On the outside of a lifting carriage, one 6 mm sensor lead must come down from the top edge to a conduit whose middle lies 900 mm below it, protected from a moving energy chain close by. The carriage's side is flat steel with M6 threads 190 and 740 mm below the top edge, both 32 mm behind the front. The front edge's rounding ends at 10 mm, a bracket starts at 47.5 mm, and the chain leaves 35 mm outward from the side face. The conduit lies across the carriage's front, and its open end is 130 mm outward from the side face. At the bottom the lead therefore turns outward, then forward and into the conduit, and needs some free length for its bends. Forty are needed a year, for a dusty hall, with no load beyond the lead and the carriage's starts and stops.

Nothing loads this part, so a light stock section is enough. A 25 mm tube would save 90 g, but leaves only 15 mm beside the screw heads; 30 mm leaves 20, so that the lead can be drawn through with its 16 mm plug on. A square aluminium tube, 30 x 30 x 2 mm, stays 5 mm clear of the chain. Centred on the threads, it covers 17 to 47 mm behind the front, between the rounding and the bracket.

The tube is 835 mm long. It starts 5 mm below the carriage's top edge and stops 60 mm above the conduit's middle, which leaves the lead room to bend outward. From there to the conduit the lead is bare, and passes 17 mm in front of the chain. That is too little: the chain hangs from 750 mm higher up, and when the machine starts or stops along its track at 0.65 m/s², it swings about 750 x 0.65 / 9.81 = 50 mm and strikes the lead. As drawn, the lead is therefore not protected all the way. The conduit must be cut 140 mm shorter, to end 10 mm inward from the side face. The lead then turns forward right below the tube and inward into the conduit, and stays 17 mm to the side of the chain, out of its swing; the tube stays as it is.

A closed tube hides its own screws. Each fixing therefore has two holes in line: 6.6 mm in the wall against the carriage, and 12 mm in the outer wall, through which the 10 mm head of an M6 cap screw and its key pass. There are no flanges to take up width. Sawing and drilling make the whole part. Both ends are broken inside and out, so that they don't cut the lead, and bare aluminium needs no paint indoors.

The part in CadQuery (millimetres):

```python
"""Side duct.

The origin is the middle of the tube's lower end. x points outward from the carriage, y to its rear, and z up; the carriage's top edge is at z = 840.
SIDE_DUCT_Z and SIDE_DUCT_SCREW_Z are heights in the whole machine.
"""

import cadquery as cq

EDGE_BREAK = 0.4
DUCT_T = 2
KEY_HOLE_D = 12  # way in for the screw's head and the hex key
SIDE_DUCT_W, SIDE_DUCT_L, SIDE_DUCT_Z, SIDE_DUCT_SCREW_Z = 30, 835, 650, (750, 1300)
CLEARANCE = {4: 4.5, 5: 5.5, 6: 6.6, 8: 9, 10: 11, 12: 13.5, 16: 17.5, 20: 22}  # ISO 273 medium


def rounded_bar(w, h, radius, length):
    return cq.Workplane("XY").rect(w, h).extrude(length).edges("|Z").fillet(radius)


def side_holes(x, d):
    """Cutters for the screws' holes in the wall that starts at x."""
    points = [(0, z - SIDE_DUCT_Z) for z in SIDE_DUCT_SCREW_Z]
    return cq.Workplane("YZ", origin=(x, 0, 0)).pushPoints(points).circle(d / 2).extrude(DUCT_T)


bore_w = SIDE_DUCT_W - 2 * DUCT_T

duct = (
    rounded_bar(SIDE_DUCT_W, SIDE_DUCT_W, 2 * DUCT_T, SIDE_DUCT_L)
    .cut(rounded_bar(bore_w, bore_w, DUCT_T, SIDE_DUCT_L))
    .faces("<Z or >Z")
    .edges()
    .chamfer(EDGE_BREAK)
    .cut(side_holes(SIDE_DUCT_W / 2 - DUCT_T, KEY_HOLE_D))
    .cut(side_holes(-SIDE_DUCT_W / 2, CLEARANCE[6]))
)

result = duct
```
